A fire monitor pans on this fixed, hollow base. Heights run up from its underside, which sits on four M10 threads on a 92 mm circle round a 35 mm waterway. The turning body, 80 mm across, begins at 37.4 mm. Its retaining ring, 50.2 mm bore, lies at 42.4 to 53.4 mm, with a stop lug, 20° wide, hanging to 37.9 mm at 27 to 35 mm radius. With the nozzle straight ahead, toward -y, the lug's middle stands at 112.5° from +x, counterclockwise from above; the four threads lie at 45° to the axes. The base carries, all with 45 mm bore, a roller bearing (54.4 to 64.4 mm), a worm wheel with two 6 mm keyways (to 86.4 mm) and a ball bearing (to 93.4 mm). The body's 45.2 mm seal bore surrounds 99 to 108 mm. Pan must stop at 90° each way. At 14 bar water lifts the body with 2.25 kN; the jet pushes with 500 N at 231 mm; the drive gives 40 N m. Dirt must stay out. Twenty a year.

One turned piece of 6061-T6, hard anodised against wear and wet, keeps flange and bearing seats true to each other. The flange is 112 mm wide and 14 mm thick. A 71 mm collar rises to 36.4 mm, 1 mm below the body, and leaves room for the screw heads.

Above it a 50 mm neck ends in the roller bearing's shoulder, and a 45 mm spigot carries the rest. At that shoulder the jet bends it with 500 N x 177 mm = 88 N m, only 16 MPa.

Lift passes through the roller bearing, the wheel's hub and the ball bearing's inner ring to a snap ring. Its groove, 0.75 mm deep, bears on 104 mm², so 2.25 kN gives 22 MPa. Grooves for O-rings lie in the neck, against dirt, and near the tip, against pressure.

The wall is 5 mm, so I use low keys: their seats are 2.5 mm deep, where normal 6 mm keys would take 3.5. Two holes in the collar take pressed pins, which stop the lug.

The model, in build123d:

```python
"""Monitor base. z = 0 is its underside.

ADAPTER_TOP, BASE_Z, BARREL_Z and PAN_MOUTH are heights above the ground; a gasket, squeezed to GASKET_GAP, lies under the base.
"""

import math
from build123d import *

UP = (0, 0, 1)
LEFT = (1, 0, 0)
BACK = (0, 1, 0)
GASKET_GAP = 1.6
LEAD_IN = 0.5  # chamfer on the flange's lower edge and the collar's top edge
CLEAR = {3: 3.4, 4: 4.5, 5: 5.5, 6: 6.6, 8: 9, 10: 11, 12: 13.5, 16: 17.5}
DRILL_POINT = 0.3  # length of a 118 degree point, in diameters
DOWEL_D = 6
DOWEL_L = 16
DOWEL_TIGHT = 5.97
ADAPTER_TOP = 629
BASE_Z, BASE_T, BASE_D, BASE_PCD = ADAPTER_TOP + GASKET_GAP, 14, 112, 92
BARREL_Z = (668, 746)
PAN_MOUTH = 673
WAY = 35
SPIGOT_D = 45
NECK_D = 50
SWIVEL_SEATS = (12, 44)
RING_S = 51
SEAL_S = 60
SPIGOT_L = 64
SWIVEL_KEY = 33
KEY_W = 6
KEY_LONG = 20
KEY_SUNK = 2.5
PAN_RANGE, TILT_RANGE = (-90, 90), (-45, 90)  # from straight ahead and level
LUG_ARC = 20
PAN_PIN_R = 30.5
PAN_PIN_OUT = 5
LUG_TURN = 90 + sum(TILT_RANGE) / 2  # the lug's middle, from +x, with the nozzle ahead; a ring of the same make also stops the tilt


def polar(r, angle):
    return r * math.cos(math.radians(angle)), r * math.sin(math.radians(angle))


def frame(origin, z=UP, x=None):
    """A place whose z axis points along z."""
    return Location(Plane(origin, x or (BACK if abs(z[0]) > 0.9 else LEFT), z))


def on_top(points, z, way=UP):
    return [frame((x, y, z), way) for x, y in points]


def round_about(count, pcd, z, start=0, way=UP):
    return on_top([polar(pcd / 2, start + 360 * k / count) for k in range(count)], z, way)


def half_section(*corners):
    """Half a turned piece, from corners (radius, z) or (radius, z, chamfer)."""
    points = []
    for k, (r, z, *size) in enumerate(corners):
        here = Vector(r, z)
        beside = [Vector(*corners[(k + step) % len(corners)][:2]) for step in (-1, 1)]
        points += [here + (other - here).normalized() * size[0] for other in beside] if size else [here]
    with BuildSketch(Plane.XZ) as sketch:
        Polygon(*[(p.X, p.Y) for p in points], align=None)
    return sketch.sketch


def cut_holes(places, *profile):
    """Cuts a hole of this half section, which runs down from z = 0, at each place."""
    with BuildPart() as tool:
        revolve(half_section((0, 0), *profile), Axis.Z)
    with Locations(*places):
        add(tool.part, mode=Mode.SUBTRACT)


def bore(places, d, depth):
    cut_holes(places, (d / 2, 0), (d / 2, -depth), (0, -depth))


def clearance(places, size, depth):
    bore(places, CLEAR[size], depth)


def drilled(places, d, depth):
    cut_holes(places, (d / 2, 0), (d / 2, -depth), (0, -depth - DRILL_POINT * d))


def keyseat(place, width, length, depth):
    """A round-ended slot along the place's x, cut down from it."""
    with BuildSketch(Plane(place)) as slot:
        SlotOverall(length, width)
    extrude(slot.sketch, -depth, mode=Mode.SUBTRACT)


def spigot_corners(origin):
    """Corners of the hollow spigot, from its neck to its tip, with the grooves for seals and snap ring; origin is the height at which the retaining ring's bore begins."""
    neck, r = NECK_D / 2, SPIGOT_D / 2
    corners = [(neck, 1), (neck - 1.55, 1), (neck - 1.55, 3.6), (neck, 3.6), (neck, SWIVEL_SEATS[0]), (r, SWIVEL_SEATS[0]), (r, RING_S), (r - 0.75, RING_S), (r - 0.75, RING_S + 1.6), (r, RING_S + 1.6),
               (r, SEAL_S - 1.3), (r - 1.55, SEAL_S - 1.3), (r - 1.55, SEAL_S + 1.3), (r, SEAL_S + 1.3), (r, SPIGOT_L, 0.8), (WAY / 2, SPIGOT_L)]
    return [(radius, origin + s, *rest) for radius, s, *rest in corners]


SPIGOT_KEYS = [Rot(0, 0, turn) * frame((SPIGOT_D / 2, 0, SWIVEL_KEY), LEFT, UP) for turn in (0, 180)]
PAN_PINS = [polar(PAN_PIN_R, LUG_TURN + end + math.copysign(LUG_ARC / 2 + math.degrees(math.asin(DOWEL_D / 2 / PAN_PIN_R)), end)) for end in PAN_RANGE]


def base_blank():
    mouth, collar = PAN_MOUTH - BASE_Z, BARREL_Z[0] - BASE_Z - 1
    with BuildPart() as blank:
        revolve(half_section((WAY / 2, 0), (BASE_D / 2, 0, LEAD_IN), (BASE_D / 2, BASE_T, 1), (35.5, BASE_T), (35.5, collar, LEAD_IN), (NECK_D / 2, collar), *spigot_corners(mouth)), Axis.Z)
    return blank.part


with BuildPart() as base:
    add(base_blank())
    for at in SPIGOT_KEYS:
        keyseat(Pos(0, 0, PAN_MOUTH - BASE_Z) * at, KEY_W, KEY_LONG, KEY_SUNK)
    drilled(on_top(PAN_PINS, BARREL_Z[0] - BASE_Z - 1), DOWEL_TIGHT, DOWEL_L - PAN_PIN_OUT + 2)
    clearance(round_about(4, BASE_PCD, BASE_T, 45), 10, BASE_T)

result = base.part
```
